Coiled air hoses and signal cords hang from a gantry's top beams down to a moving gripper. One part holds their upper ends.

Datum: midway between two 80 mm square steel beams, at their undersides. The beams' axes lie at x = ±120 mm, and the part hangs under them.
- Four hose tails with G1/4 threads (13.16 mm across), at x = 350, 450, -390 and -460 mm. Each thread is 18 mm long and comes up from below; an elbow on top needs 8 mm of it. The hexagons are 19 mm across flats.
- Two M12 x 1.5 cord glands at x = -305 and -330 mm, screwed in from below.
- Each hose pulls down with up to 50 N, each cord with 20 N.
- A slide lies 25 mm below the beams, and a hanger's edge is 40 mm to one side of the hose line.
- Six a year, for a dry hall.

All six ends lie on one line, so a straight flat bar does the job: sawn S235, drilled, tapped and welded across both beams.

The tails' thread sets the thickness. Of its 18 mm the elbow takes 8, so 10 mm is the most the bar can have. That also gives the glands a full thread, cut straight into the bar, and keeps 15 mm free above the slide. The tails pass through 13.5 mm clearance holes and are clamped by their elbows.

The left end is loaded most. About the beam's outer face, at x = -160 mm, hoses and cords give 33 N m. On a 40 x 10 mm section that is 49 MPa. The 40 mm width also seats the hexagons and stays clear of the hanger. A length of 1,000 mm leaves 40 mm beyond the last hole's centre, and the end edges are broken by 0.4 mm.

The model, in CadQuery:

```python
"""Hose bar; z = 0 is its underside, 10 mm below the datum at the beams' undersides."""

import cadquery as cq

EDGE_BREAK = 0.4  # on cut edges that a hand meets
HOSE_BAR = (1000, 40, 10)
TAIL_XS, TAIL_HOLE, GLAND_XS = (350, 450, -460, -390), 13.5, (-330, -305)
GLAND = 12

bar = (
    cq.Workplane("XY")
    .box(*HOSE_BAR, centered=(True, True, False))
    .faces("<X or >X")
    .edges()
    .chamfer(EDGE_BREAK)
    .faces(">Z")
    .workplane(origin=(0, 0, 0))
    .pushPoints([(x, 0) for x in TAIL_XS])
    .hole(TAIL_HOLE)
    .pushPoints([(x, 0) for x in GLAND_XS])
    .hole(GLAND)
)

result = bar
```
